The thin ABS nose of an indoor cart, about 5 kg with its fittings, has to be stiffened at its open rear edge and held to the chassis by something that can't be seen from outside. From the cart's middle and the floor, the nose is 408 mm to each side inside at a height of 240, leans in by 1.5 degrees, and has its roof's inner face at 517 and the top of its floor, an 8 mm ABS plate, at 240; it ends against two 40 mm posts centred 356 mm to each side, through which M5 screws come from behind at 262 and 450 mm. Leads and a hand must pass between nose and body in the middle, below 455 mm; 120 a year.

It becomes part of the nose, so it is ABS too: the same adhesive holds on both, and both grow alike with heat. It is cut from 10 mm plate, which takes 8 mm threaded inserts for the M5 screws with metal threads that outlast many removals.

The shape is a portal, open below, with its feet glued to the nose's floor. Its outer edge follows the shell with a 0.2 mm gap for adhesive, leaning by 1.5 degrees and rounded by 9 mm at the top. As a formed wall varies, the plate is cut 1 mm larger along that edge than drawn, and the edge is dressed to each shell. Inside, an opening 682 mm wide reaches up to 458, with 40 mm corners so that no crack starts there.

That leaves a 59 mm beam under the roof and legs about 65 mm wide. The inserts sit in the legs, centred at least 15 mm from the inner edge and square in front of the posts. The screws come from behind, so none shows.

The model, in CadQuery:

```python
"""Bulkhead."""

import math
import cadquery as cq

SKIN = 3
DRAFT = 1.5
BOND = 0.2
SHELL_A = 411
SHELL_Z, BODY_TOP, SHELL_EDGE = 240, 520, 12
BULKHEAD_T, BULKHEAD_W, BULKHEAD_SCREW_Z = 10, 70, (262, 450)
LEAN = math.tan(math.radians(DRAFT))
TUBE = 40
FRAME_X = 356
HIGH_Z = 498
INSERT_HOLE = 6
SIDES = (-1, 1)


def side_x(z):
    """The body's half width at a height."""
    return SHELL_A - (z - SHELL_Z) * LEAN


top, under = BODY_TOP - SKIN - BOND, HIGH_Z - TUBE

opening = (
    cq.Workplane("XZ", origin=(0, 0, SHELL_Z))
    .rect(2 * (SHELL_A - BULKHEAD_W), 2 * (under - SHELL_Z))
    .extrude(-BULKHEAD_T)
    .edges("|Y")
    .fillet(40)
)

bulkhead = (
    cq.Workplane("XZ")
    .polyline([(s * (side_x(z) - SKIN - BOND), z) for s, z in ((-1, SHELL_Z), (1, SHELL_Z), (1, top), (-1, top))])
    .close()
    .extrude(-BULKHEAD_T)
    .edges("|Y and >Z")
    .fillet(SHELL_EDGE - SKIN)
    .cut(opening)
    .copyWorkplane(cq.Workplane("XZ"))
    .pushPoints([(s * FRAME_X, z) for s in SIDES for z in BULKHEAD_SCREW_Z])
    .circle(INSERT_HOLE / 2)
    .cutBlind(-BULKHEAD_T)
)

result = bulkhead
```
